Pushed outward by a spring, this part presses a vertical burette tube of 9 to 18 mm into two fixed rests, one above it and one below. From the barrel's end face (datum, plunger at rest), its rear end goes 5 mm back into the socket of a guide sleeve, which a key in the barrel keeps from turning. The socket has a flat 2.2 mm above the axis and is 6.1 mm across for its first 1.5 mm, then 5.8 mm, where the 6 mm stem is welded in ultrasonically. It runs through a 6.2 mm hole in a cap 3 mm thick in front of the datum, and travels back 33.5 mm. The seated tube's axis lies 33 mm (thinnest) to 27 mm (thickest) ahead of the datum, and the rests' lips lie at 33 mm. The user brings the tube from the front, pushes the part back with the glass or a thumb, and slides the tube in sideways. A thumb may press with 30 N, 13 mm off the axis, at full travel. Acid drips on it. Output is 30,000 yearly.

The user needs something to push that lies in front of the jaw, so stem, jaw and finger tab are moulded as one piece in polypropylene, parted along the stem.

The thumb's 30 N at 13 mm bends the 6 mm stem: 390/21.2 + 30/28.3 = 19.5 MPa, against a yield of 33. The jaw's back is 38 mm ahead of the datum, so it stops 1.5 mm short of the cap at full travel.

The V is 140 degrees, 18 mm wide and 29.5 high. At 3.3 mm deep, it lets the glass slide in and out over its flank. A relief cores its middle, and even the thinnest tube touches the flanks outside it. The tab reaches 17 mm from the axis, is 8.5 mm wide and leans 1.5 mm outward. With the plunger fully back its tip is at 15 mm, which leaves 18 mm to the rests' lips. That is no more than the thickest tube, but the tube passes the tip before it reaches the lips, and there the jaw, at 47 - 33.5 = 13.5 mm, leaves 19.5 mm. The flat on the stem's end sets the jaw upright.

The model, in CadQuery:

```python
"""Plunger. Stem, V jaw and finger tab; the origin lies where the stem leaves the guide sleeve, which is the datum with the plunger at rest."""

import math
import cadquery as cq

BORE_DRAFT = 0.6
SPIGOT_END = 74
STEM_D = 6
JAW_X, JAW_H, JAW_REACH, JAW_SPREAD, JAW_LAND = 112, 29.5, 9, 9, 1.1
JAW_ANGLE, JAW_RELIEF = 140, 2  # the V is shallow, so that the glass slides in and out over its flank
TAB_W, TAB_T, TAB_Y, TAB_LEAN = 8.5, 2.3, -17, 1.5
TAB_ROOT_T, TAB_ROOT_Y = 3, -6  # where it starts, inside the wing
TAIL_L, TAIL_FLAT = 5, 2.2  # the stem's end, welded into the guide sleeve; a flat sets the jaw upright


def tan(degrees):
    return math.tan(math.radians(degrees))


heel, flank = JAW_X - SPIGOT_END, 1 / tan(JAW_ANGLE / 2)
lip, nose, relief = heel + JAW_REACH, JAW_SPREAD + JAW_LAND - JAW_REACH, JAW_RELIEF / 2
crotch = lip - JAW_SPREAD * flank
wing = [(heel, nose), (lip - JAW_LAND, JAW_SPREAD), (lip, JAW_SPREAD), (crotch + relief * flank, relief), (crotch - 1.5 * relief, relief / 2)]
root, tip = crotch - TAB_ROOT_Y * flank - 0.1, lip + TAB_LEAN

# Finger tab
tab = (
    cq.Workplane("XY")
    .polyline([(root, TAB_ROOT_Y), (root - TAB_ROOT_T, TAB_ROOT_Y + 1), (tip - TAB_T, TAB_Y), (tip, TAB_Y)])
    .close()
    .extrude(TAB_W / 2, both=True, taper=BORE_DRAFT)
    .edges("|X")
    .edges(">Z or <Z")
    .fillet(1.5)
)

# V jaw, for tubes of 9 to 18; a relief cores its middle
outline = [(x, -y) for x, y in wing] + wing[::-1]
upper_jaw = cq.Workplane("XY").polyline(outline).close().extrude(JAW_H / 2, taper=BORE_DRAFT)
# the lower half keeps sharp corners in the relief
middle = cq.Wire.makePolygon([cq.Vector(x, y, 0) for x, y in outline], close=True)
bottom = middle.offset2D(-JAW_H / 2 * tan(BORE_DRAFT), "intersection")[0].moved(cq.Location((0, 0, -JAW_H / 2)))
lower_jaw = cq.Workplane(obj=cq.Solid.makeLoft([middle, bottom], True))

# Stem
stem = (
    cq.Workplane("YZ", origin=(-TAIL_L, 0, 0))
    .circle(STEM_D / 2)
    .extrude(TAIL_L + heel + STEM_D / 2 - nose / 2)
    .faces("<X")
    .edges()
    .chamfer(0.4)
)
tail_flat = (
    cq.Workplane("XZ")
    .polyline([(-TAIL_L, TAIL_FLAT), (0, TAIL_FLAT), (2, STEM_D / 2 + 0.2), (-TAIL_L, STEM_D / 2 + 0.2)])
    .close()
    .extrude(STEM_D, both=True)
)

result = upper_jaw.union(lower_jaw).union(tab).union(stem.cut(tail_flat))
```
